- Covers one side of a mobile robot's base, from near the floor to the foot of its tower. 20 a year, white, indoors; it takes knocks but carries nothing.
- Datum: x rearward from the wheel axle, y outward from the midplane, z up from the floor.
- Wheel: 190 across, centred at z 95, outer face at y 205, its edge rounded by 16. Deck edge: y 178 at z 238.
- A scanner at the front corner, x -180 to -85, stands up to z 202 and must look out below the cover.
- The battery, 220 wide with its top at z 227, leaves rearward.
- Bumper faces: x -173 in front, 428 behind.
- The tower cover begins at a seam, z 479 at x -70, rising 9 degrees rearward. There the body spans x -76 to 358 and reaches y 175.
- A 6 mm rib on the midplane separates this cover from the opposite one. Level ribs are bonded inside at z 238 and 480.

A large, thin, curved cover at 20 a year suits thermoforming: one simple mould, 8 mm ABS sheet, then trimming on the mill and white paint. Over a mould about 280 deep, ends included, the sheet stretches to nearly three times its area, so about 2.8 mm is left on average, near the 3 mm drawn. Corners come out thinner, and the first cover must be measured there. The mould lets go sideways, so every face must be visible from that side. The shape is a set of flat facets with rounded creases, widest low down and stepping in over a shoulder to the tower.

Beside the wheel the inside stays about 23 mm clear of the tyre's rounded edge at the closest. The lower edge runs at z 166, and from x -20 forward it climbs to about 248, above the scanner.

At the back a notch reaches 130 from the midplane and up to z 232. The battery passes with 20 mm at the side and 5 above.

The trimmed edges at the middle stop 3.12 mm short of the midplane: half of the 6 mm rib plus a 0.12 mm glue line. The bonded ribs stiffen the sheet, so it needs no thicker wall.

The part in FreeCAD (millimetres):

```python
"""Right skirt. Here x = 0 lies 80 behind the wheel axle; y and z are as in the brief."""

import math

import FreeCAD as App
import Part
from FreeCAD import Vector

SHELF = Vector(0, 1, 0)
WALL = 3
SKIN_TOP, SKIN_BOTTOM = 1470, 130
SKIN = [
    ((-158, -29), (-158, -29, 380), (-240, -29, 334), (-242, -29), (0, 0)),
    ((-148, 146), (-148, 148, 384), (-221, 159, 331), (-219, 161), (26, 14)),
    ((-90, 163), (-82, 167, 386), (-103, 252, 343), (-100, 243), (60, 22)),
    ((10, 172), (72, 177, 384), (79, 219, 338), (58, 226), (90, 22)),
    ((60, 166), (142, 170, 394), (137, 201, 377), (105, 212), (60, 22)),
    ((149, 145), (276, 145, 394), (284, 177, 376), (194, 182), (14, 16)),
    ((173, -29), (300, -29, 394), (321, -29, 376), (242, -29), (0, 0)),
]
NECK_BLEND, CREASE_BLEND = 12, 9
SEAM_FRONT = (-150, 479)
SEAM_ANGLE = 9
HEM = [(-260, 258), (-100, 166)]  # (x, z) of the skirt's rising front edge
RIB_T, GLUE_LINE = 6, 0.12
BATTERY_GATE = (130, 232)  # half width and top of the notch that the battery slides out through


def seam_z(x):
    return SEAM_FRONT[1] + (x - SEAM_FRONT[0]) * math.tan(math.radians(SEAM_ANGLE))


def blended(row, backs):
    """The control points of a row of corners, each rounded from so far back."""
    points = [row[0]]
    for a, p, b, back in zip(row, row[1:], row[2:], backs):
        before, after = (p + (q - p).normalize() * min(back, 0.45 * (q - p).Length) for q in (a, b))
        points += [before, p, after]
    return [*points, row[-1]]


def spans(count):
    """Which control points make each straight and each blend."""
    return [s for i in range(1, count - 1, 3) for s in ([i - 1, i], [i, i + 1, i + 2])] + [[count - 2, count - 1]]


def bezier_edge(poles):
    curve = Part.BezierCurve()
    curve.setPoles(poles)
    return curve.toShape()


def bezier_face(poles):
    surface = Part.BezierSurface()
    surface.increase(len(poles) - 1, len(poles[0]) - 1)
    for i, row in enumerate(poles, 1):
        for j, pole in enumerate(row, 1):
            surface.setPole(i, j, pole)
    return surface.toShape()


def skin(depth=0):
    """Half of the body as one solid: facets with blended creases, sunk by depth."""
    stations = [[Vector(*top, SKIN_TOP), Vector(*neck), Vector(*crease), Vector(*hem, SKIN_BOTTOM)] for top, neck, crease, hem, _ in SKIN]
    rings = [blended([s[k] for s in stations], [row[4][k > 1] for row in SKIN[1:-1]]) for k in range(4)]
    net = [blended(column, (NECK_BLEND, CREASE_BLEND)) for column in zip(*rings)]
    n, m = len(net), len(net[0])

    def inward(i, j):
        along = [net[b][j] - net[a][j] for a, b in ((i - 1, i), (i, i + 1)) if a >= 0 and b < n]
        down = [net[i][b] - net[i][a] for a, b in ((j - 1, j), (j, j + 1)) if a >= 0 and b < m]
        normals = [v.cross(u).normalize() for u in along for v in down]
        mean = sum(normals, Vector())
        mean = Vector(mean.x, mean.y * (0 < i < n - 1), mean.z * (0 < j < m - 1))
        return mean * (len(normals) / sum(mean.dot(k) for k in normals))

    points = [[net[i][j] + inward(i, j) * depth for j in range(m)] for i in range(n)]
    faces = [bezier_face([[points[i][j] for j in v] for i in u]) for u in spans(n) for v in spans(m)]
    chords = [Part.makeLine(points[0][j], points[-1][j]) for j in (0, -1)]
    for j in (0, -1):
        ring = [bezier_edge([points[i][j] for i in u]) for u in spans(n)]
        faces.append(Part.Face(Part.Wire([*ring, chords[j]])))
    first, last = ([bezier_edge([points[i][j] for j in v]) for v in spans(m)] for i in (0, -1))
    faces.append(Part.Face(Part.Wire([*first, chords[1], *reversed(last), chords[0]])))
    shell = Part.makeShell(faces)
    shell.sewShape()
    return Part.makeSolid(shell)


def shell_within(side_view, from_y):
    corners = [Vector(x, from_y, z) for x, z in side_view]
    side = Part.Face(Part.makePolygon([*corners, corners[0]]))
    return skin().cut(skin(WALL)).common(side.extrude(SHELF * 300))


def make_right_skirt():
    skirt = shell_within([*HEM, (350, HEM[1][1]), (350, seam_z(350)), (HEM[0][0], seam_z(HEM[0][0]))], RIB_T / 2 + GLUE_LINE)
    gate = Part.makeBox(350, BATTERY_GATE[0], BATTERY_GATE[1] - SKIN_BOTTOM, Vector(0, 0, SKIN_BOTTOM))
    return skirt.cut(gate)


result = make_right_skirt()
Part.show(result)
```
